- One of two identical fingers on a parallel gripper, set at 180° to each other. They hold parts up to 50 mm wide between them, or spread inside a 53 mm bore, 15 mm deep.
- Datum: on the gripper's centreline, level with the jaw's top face and with the middle of its length when open; x points away from the gripper's centre, which lies at x = −20. The jaw travels 25 mm inward.
- Two M3 threads in the jaw at x = −10 and −2.5, both at y = 7, the jaw's middle. The jaw is 30 mm long and 9 mm wide.
- The jaws run side by side, their middles 7 mm either side of the gripper's centreline, and overlap when shut. The gripping faces must then meet.
- Screw heads are 3 mm high.
- Grip: 130 N, 185 N at peak, at the tip in the worst case.
- Coolant mist, steel workpieces. 8,000 a year.

The gripping face has to stand at x = 5, so that the faces are 50 mm apart when open and meet when shut. That gives an L: a foot 7 mm thick on the jaw, and an upright 44 mm high.

Near the tip the upright is 6 mm thick and 24 mm wide, slim enough to enter the 53 mm bore, with a chamfer on the outside to lead it in. Lower down it thickens to 10 mm.

Because the jaws overlap, each foot is cut back to 11 mm wide, over its own jaw. The cut goes up to 11 mm, so the other finger's foot and 3 mm screw heads pass under with 1 mm to spare. The weakest section is the foot at the screw hole next to the upright. When the fingers spread, it sees 185 × 37.5 / 62 = 112 MPa, under half the yield of 6061-T6.

The L is the same across the whole width, so it's extruded as a bar and sawn into slices. Only the step and two 3.4 mm holes are milled. Anodising protects it against wear and coolant.

The model, in FreeCAD:

```python
"""Finger."""

import FreeCAD as App
import Part
from FreeCAD import Vector

CLEARANCE = {3: 3.4, 4: 4.5, 5: 5.5, 6: 6.6}
STROKE = 25
FINGER_LENGTH, FINGER_WIDTH, FINGER_PAD, FINGER_FOOT = 44, 24, 6, 7


def bores(places, d, depth, way=(0, 0, -1)):
    """The room of equal holes that start at the places given."""
    return [Part.makeCylinder(d / 2, depth, Vector(*p), Vector(*way)) for p in places]


def at_height(points, z):
    return [(x, y, z) for x, y in points]


JAW_LANE = 7
JAW_LENGTH = 30
JAW_AT = 20
FINGER_SCREWS = ((-10, JAW_LANE), (-2.5, JAW_LANE))
FINGER_NOTCH = (1, FINGER_FOOT + 4)  # y and z of the step that passes the other finger's foot


def finger_section():
    """In x and z, from the middle of its jaw; a third number rounds that corner."""
    face, heel = STROKE - JAW_AT, JAW_LENGTH / 2
    return [(-heel, 0), (heel, 0), (heel, 16), (face + FINGER_PAD, 24, 5), (face + FINGER_PAD, FINGER_LENGTH - 3), (face + 3, FINGER_LENGTH), (face, FINGER_LENGTH),
            (face, FINGER_FOOT, 3.2), (-heel, FINGER_FOOT)]


section = finger_section()
corners = [Vector(p[0], -FINGER_WIDTH / 2, p[1]) for p in section]
part = Part.Face(Part.makePolygon(corners + corners[:1])).extrude(Vector(0, FINGER_WIDTH, 0))
for x, z, radius in [p for p in section if len(p) > 2]:
    edges = [e for e in part.Edges if e.CenterOfMass.distanceToPoint(Vector(x, 0, z)) < 0.001]
    part = part.makeFillet(radius, edges)

notch_y, notch_z = FINGER_NOTCH
part = part.cut(Part.makeBox(JAW_LENGTH, FINGER_WIDTH, 20, Vector(-JAW_LENGTH / 2, notch_y - FINGER_WIDTH, notch_z - 20)))
part = part.cut(bores(at_height(FINGER_SCREWS, FINGER_FOOT), CLEARANCE[3], FINGER_FOOT))

result = part.removeSplitter()
Part.show(result)
```
